- Front half of a ball-shaped camera head that is aimed by hand on a robot's deck. Datum: ball centre; z along the view, y up; mm.
- Back half: 47 across, meets this one at z 0. Its lip, radius 21.2, enters by 1.5; it is cut away over x ±15 at the bottom. It takes two 2.2 x 16 tapping screws at x ±11, put in from the front.
- Camera board: 29 wide and 18 high, front face at z 4.5, held at the same screws. The lens barrel is 15 across and reaches z 23.5.
- Focus ring on the lens: 28 across, underside at z 18.7. It should hide the screws.
- Stud: a 10 mm ball head, centred at y -15.5, z 0, on a 5.5 neck that points down. An O-ring in the back half pushes the head forward. The camera must tilt 15 degrees every way, and stop there.
- The foot's top is 16 across and 23 below the centre.
- Ten a year.

The two halves close round both the camera board and the stud, so this shell has a lot of inside shape. Powder-printed PA12 makes it without supports or a mould, and it is tough enough for the stud's socket. The shell is 2 mm thick.

The front is cut flat at z 18.5, just under the focus ring, with a 15.5 mm hole for the barrel. Two 6.4 mm bosses reach back to z 4.5 and clamp the board when the screws are tightened. The screw heads sink to z 11.5 in 4.7 mm wells, which the focus ring covers. The bosses stand 0.3 mm from the lens barrel (11 - 3.2 - 7.5) and leave 0.85 mm of wall round the wells. At 6.8 mm across they would stand only 0.1 mm from the barrel, where a printed face needs 0.25 mm, and could bind the lens.

At the bottom, a solid pad holds half the socket. Its cone touches the stud's head on a ring, so the O-ring's push gives steady friction even though printed sizes vary. The mouth flares by 15 degrees and meets the neck at the end of the tilt. The ball is cut flat at 20.5 mm below its centre, which leaves 2.5 mm over the foot when the camera is upright, and 0.17 mm at the foot's rim at full tilt (7.5 cos 15° - 8 sin 15° - 5). That is less than the 0.25 mm a printed face needs, so the ball can touch the foot just short of 15 degrees. The foot's designer is asked for a 0.5 mm chamfer on its top edge, which makes the gap 0.30 mm (7.5 cos 15° - 7.5 sin 15° - 5). A 5 mm wide slot lies above the focus ring.

CAD program (OpenSCAD, mm):

```openscad
// Black camera front.

$fn = 128;
eps = 0.01;

CLEAR = 2.7;  // clearance hole for a 2.2 screw
PRINT_PLAY = 0.25;  // a side, wherever a face stays as printed
BLACK_D = 47;
SHELL = 2;
BALL_UP = 31.5;
BALL_SEAT = 20.5;
STUD_UP = 16;  // each deck camera swivels on a ball stud
STUD_HEAD = 10;
STUD_NECK = 5.5;
SWIVEL = 15;
SOCKET_PAD = 18;
SOCKET_SOLE = 26;
SOCKET_CONE = 35;
NECK_RING = 4;
NECK_CORD = 2;
NECK_RING_FLOOR = -5.65;
MODULE = [29, 18];
FACE_IN = 5;
MODULE_IN = 19;
MODULE_SCREW = 11;
SCREW_IN = 12;
BARREL_D = 15;
FOCUS_D = 28;

MODULE_SCREWS = [for (s = [-1, 1]) [s * MODULE_SCREW, 0]];
SOCKET_AT = [0, STUD_UP - BALL_UP, 0];
PAD_TOP = -MODULE[1] / 2 - PRINT_PLAY;

r = BLACK_D / 2;
face = r - FACE_IN;
inner = r - SHELL;

// Upright cylinders from z0 to z1, on the axis or at the given spots.
module rod(d, z0, z1, spots = [[0, 0]]) {
    for (p = spots)
        translate([p[0], p[1], z0])
            cylinder(d = d, h = z1 - z0);
}

module block(x0, x1, y0, y1, z0, z1) {
    translate([x0, y0, z0])
        cube([x1 - x0, y1 - y0, z1 - z0]);
}

// The room round the stud's head: a cone in the front half, the O-ring's pocket
// in the back half, and a mouth that stops the neck.
module stud_socket() {
    head = STUD_HEAD / 2;
    c = cos(SOCKET_CONE);
    s = sin(SOCKET_CONE);
    wall = head + PRINT_PLAY;
    pocket = NECK_RING / 2 + NECK_CORD + PRINT_PLAY;
    knee = (head - wall * s) / c;
    mouth = STUD_NECK / 2 / cos(SWIVEL);

    rotate_extrude()
        polygon([
            [0, wall],
            [(head - wall * c) / s, wall],
            [wall, knee],
            [wall, -knee],
            [pocket, pocket - wall - knee],
            [pocket, NECK_RING_FLOOR],
            [0, NECK_RING_FLOOR]
        ]);
    rotate([90, 0, 0])
        cylinder(r1 = mouth, r2 = mouth + STUD_HEAD * tan(SWIVEL), h = STUD_HEAD);
}

// A flat under the ball, and the socket that the two halves close round the stud.
module neck() {
    rotate([-90, 0, 0])
        rod(BLACK_D + 2, -BLACK_D, -BALL_SEAT);
    translate(SOCKET_AT)
        stud_socket();
}

module neck_pad() {
    rotate([-90, 0, 0]) {
        rod(SOCKET_PAD, -BLACK_D, PAD_TOP);
        rod(SOCKET_SOLE, -BLACK_D, SHELL - BALL_SEAT);  // the wall behind the flat
    }
}

module shell() {
    rotate_extrude()
        difference() {
            intersection() {
                circle(r);
                square([r, face]);
            }
            intersection() {
                circle(inner);
                translate([-1, -1])
                    square([inner + 1, face - SHELL + 1]);
            }
        }
}

// Upper half of a ball.
module dome(r) {
    rotate_extrude()
        intersection() {
            circle(r);
            square(r);
        }
}

difference() {
    union() {
        shell();
        intersection() {
            union() {
                rod(6.4, r - MODULE_IN, face - 1, MODULE_SCREWS);  // 0.3 clear of the lens barrel
                neck_pad();
            }
            dome(r - 0.5);
        }
    }
    neck();
    rod(CLEAR, r - MODULE_IN - eps, face + eps, MODULE_SCREWS);
    rod(4.7, r - SCREW_IN, face + eps, MODULE_SCREWS);  // the focus ring hides these screws, and screws out with the lens to free them
    rod(BARREL_D + 2 * PRINT_PLAY, face - SHELL - eps, face + eps);
    block(-2.5, 2.5, FOCUS_D / 2 + 1.2, FOCUS_D / 2 + 2.4, face - 7, face + 1);  // slot above the focus ring
}
```
